The outer end of each roller on a tracked pool cleaner needs a bearing. One part must fit all four corners.

Datum: the roller's axis; "inward" is toward the machine's centre along its travel, and x is measured from its middle plane. The roller's 15 mm journal reaches from x 186.5 to 196. The chassis offers two screw bosses, 62 mm inward and 8 mm above and below the axis, 8.5 mm across, ending at x 158. A support bar 82 mm inward ends at x 156.6.

A track loops round the roller between x 162 and 184; inside the loop, its lower run passes 26 mm below the axis. A foam block starts 84.5 mm inward. A side panel is screwed on 40 mm inward, at x 195.

Track tension pulls 80 N inward, and the cleaner's weight on land pushes 45 N up. Wet, sandy; 120,000 a year.

The bearing lies outside the track and the screws lie inside it, so the bracket is a plate with a foot that reaches through the loop. I mould it in ABS.

The journal's middle stands 33 mm out from the screws' seat, so the 80 N pull tries to tip the bracket. The foot therefore runs on inward to the support bar, 20 mm past the screws. The bar pushes back with 80 × 33 / 20 = 132 N, or 66 N of extra pull on each screw.

The foot is a hollow box, 32 × 32 mm with 2.7 mm walls, open to the outside so that the screws go in from there. Its sole drops 1.4 mm over the two bosses, which locate it.

The plate is a shallow tray with a 2.4 mm rim. The bore has 0.5 mm of play for water and sand. Everything is symmetrical about the line from bearing to foot, so the bracket turns over to fit the other corners.

The part in FreeCAD (millimetres):

```python
"""Roller bracket. Built about the axle; its foot reaches through the track's loop to the chassis, where its toe bears 20 mm from the screws."""

import FreeCAD as App
import Part
from FreeCAD import Vector
from math import cos, radians, tan

WALL, RIB, DRAFT = 3, 2.4, 0.6
PLAY = 0.5                                  # on the diameter of a wet plain bearing
PILOT = {4.2: 3.1, 3.5: 2.6, 2.9: 2.2}      # thread-forming screws: cored hole,
CLEAR = {4.2: 4.6, 3.5: 3.9, 2.9: 3.2}      # clearance hole
BOSS = {4.2: 8.8, 3.5: 7.6, 2.9: 6.4}       # and boss
JOURNAL_D = 15
BRACKET_X, BRACKET_FOOT, BRACKET_SCREW, BRACKET_BOSS = (158, 187, 195), (52, 84), (62, 8), 40      # x from the machine's middle plane, the rest from the axle
BRACKET_SOLE = 156.6


def outline(x, corners, inset=0):
    """A wire at x through corners (y, z, radius), counterclockwise seen from +x, moved in by inset."""
    points, arcs = [Vector(x, y, z) for y, z, _ in corners], []
    for k, corner in enumerate(corners):
        before = (points[k] - points[k - 1]).normalize()
        after = (points[(k + 1) % len(points)] - points[k]).normalize()
        turn = before.getAngle(after)
        inward = Vector(0, -before.z - after.z, before.y + after.y).normalize()
        at = points[k] + inward * (inset / cos(turn / 2))
        radius = max(corner[2] - inset, 0.6) if corner[2] else 0
        reach, bulge = radius * tan(turn / 2), radius / cos(turn / 2) - radius
        arcs.append((at - before * reach, at + inward * bulge, at + after * reach))
    edges = []
    for arc, following in zip(arcs, arcs[1:] + arcs[:1]):
        if (arc[2] - arc[0]).Length > 1e-6:
            edges.append(Part.Arc(*arc).toShape())
        if (following[0] - arc[2]).Length > 1e-6:
            edges.append(Part.LineSegment(arc[2], following[0]).toShape())
    return Part.Wire(edges)


def rect(y0, y1, z0, z1, radius=0):
    return [(y0, z0, radius), (y1, z0, radius), (y1, z1, radius), (y0, z1, radius)]


def prism(start, end, corners, inset=0):
    """Extrudes the outline along x, narrowing by the draft."""
    narrowing = abs(end - start) * tan(radians(DRAFT))
    return Part.makeLoft([outline(start, corners, inset), outline(end, corners, inset + narrowing)], True, True)


def boss(start, end, d, y=0):
    length = abs(end - start)
    direction = Vector(1 if end > start else -1, 0, 0)
    return Part.makeCone(d / 2, d / 2 - length * tan(radians(DRAFT)), length, Vector(start, y, 0), direction)


def pilot(start, end, screw, y=0):
    """Cored hole for a thread-forming screw, with its lead-in."""
    r, depth = PILOT[screw] / 2, abs(end - start)
    sign = 1 if end > start else -1
    direction = Vector(sign, 0, 0)
    lead_in = Part.makeCone(r + 0.5, r + 0.05, 0.6, Vector(start, y, 0), direction)
    core = Part.makeCone(r + 0.05, r + 0.05 - depth * tan(radians(DRAFT)), depth - 0.6,
                         Vector(start + sign * 0.6, y, 0), direction)
    return lead_in.fuse(core)


seat, plate, rim = BRACKET_X
screws = [(BRACKET_SCREW[0], s * BRACKET_SCREW[1]) for s in (1, -1)]
shape = [(-15, -15, 15), (BRACKET_FOOT[1], -17, 4), (BRACKET_FOOT[1], 17, 4), (-15, 15, 15)]
foot = rect(*BRACKET_FOOT, -16, 16, 4)

bracket = prism(plate, rim, shape)
bracket = bracket.cut(prism(rim, plate + WALL, shape, RIB))
bracket = bracket.fuse(prism(plate, BRACKET_SOLE, foot)).removeSplitter()
bracket = bracket.cut(prism(plate + WALL, seat + WALL, foot, 2.7))
for y, z in screws:
    bracket = bracket.cut(Part.makeCylinder((BOSS[4.2] + 0.2) / 2, seat - BRACKET_SOLE, Vector(BRACKET_SOLE, y, z), Vector(1, 0, 0)))
    bracket = bracket.cut(Part.makeCylinder(CLEAR[4.2] / 2, WALL, Vector(seat, y, z), Vector(1, 0, 0)))
bracket = bracket.fuse(boss(plate, rim, JOURNAL_D + 6.5)).removeSplitter()
bracket = bracket.cut(boss(plate, rim, JOURNAL_D + PLAY))
bracket = bracket.fuse(boss(plate + 1, rim, BOSS[4.2], BRACKET_BOSS)).removeSplitter()
bracket = bracket.fuse(boss(plate + 1, rim - 13, BOSS[4.2], BRACKET_BOSS)).removeSplitter()
bracket = bracket.cut(pilot(rim, rim - 13, 4.2, BRACKET_BOSS))
bracket = bracket.fuse(prism(plate + 1, rim - 1, rect(9.5, BRACKET_BOSS - 3.5, -1, 1))).removeSplitter()

result = bracket
Part.show(result)
```
